Load rollers under a pallet truck's legs wear out and are changed in the field. This part is the axle of one roller.

All positions are from the roller's middle.

- Two ball bearings, bore 20 mm and 14 wide, are centred 28 to each side. Their inner rings stand still.
- Two rocker plates carry the axle. Each is 10 thick and 44 high, with its inner face at 37 and a 20 mm bore. They may be altered to suit the axle.
- The leg's cheeks stand 50 to each side and don't move with the rocker. They cover the axle's ends, so the rocker is first taken down out of the leg, with its rollers, and the axle is changed there.
- Load: 5.3 kN, shared by the bearings.
- The axle must not turn or wander, yet must push out by hand once released.
- Dust and dirt from the floor reach it.
- 800 a year.

Bearings and rockers fix the diameter at 20 mm, so the first question is whether that is enough. Each bearing passes on 2.7 kN, 14 mm from the middle of its rocker plate. That is 37 N m, or 48 MPa in the pin, so plain C45 will do. Nothing rolls or swings on the pin itself, so it needs no hardening.

It is turned and then ground to 19.98 mm. The 0.02 of play lets it slip through bearings and rockers by hand. Chamfers of 1 mm at both ends help it in.

To stop it turning or wandering I drill a 4 mm cross hole 42 mm from the middle at each end, in the centre of each rocker plate, for a spring pin driven through plate and axle. Bending has faded to almost nothing there, so the holes cost no strength.

At 96 mm long it stands 1 mm out of each rocker and stays 2 clear of the cheeks. Blackening gives light protection against rust.

The part in CadQuery (millimetres):

```python
"""Roller pin."""

import cadquery as cq

ROLLER_W = 70
ROCKER_T = 10
SHIM_T = 1.5
ROLLER_FLOAT = 1
ROLLER_PIN_D = 20
ROLLER_PIN_PLAY = 0.02
AXLE_KEEPER = (4, 40)
ROCKER_IN = (ROLLER_W + ROLLER_FLOAT) / 2 + SHIM_T
AXLE_HALF, AXLE_KEEPER_X = ROCKER_IN + ROCKER_T + 1, ROCKER_IN + ROCKER_T / 2


def make_roller_pin():
    keeper_holes = (
        cq.Workplane("XZ")
        .pushPoints([(0, -AXLE_KEEPER_X), (0, AXLE_KEEPER_X)])
        .circle(AXLE_KEEPER[0] / 2)
        .extrude(ROLLER_PIN_D / 2, both=True)
    )
    return (
        cq.Workplane("XY")
        .circle((ROLLER_PIN_D - ROLLER_PIN_PLAY) / 2)
        .extrude(AXLE_HALF, both=True)
        .faces("<Z or >Z")
        .edges()
        .chamfer(1)
        .cut(keeper_holes)
    )


result = make_roller_pin()
```
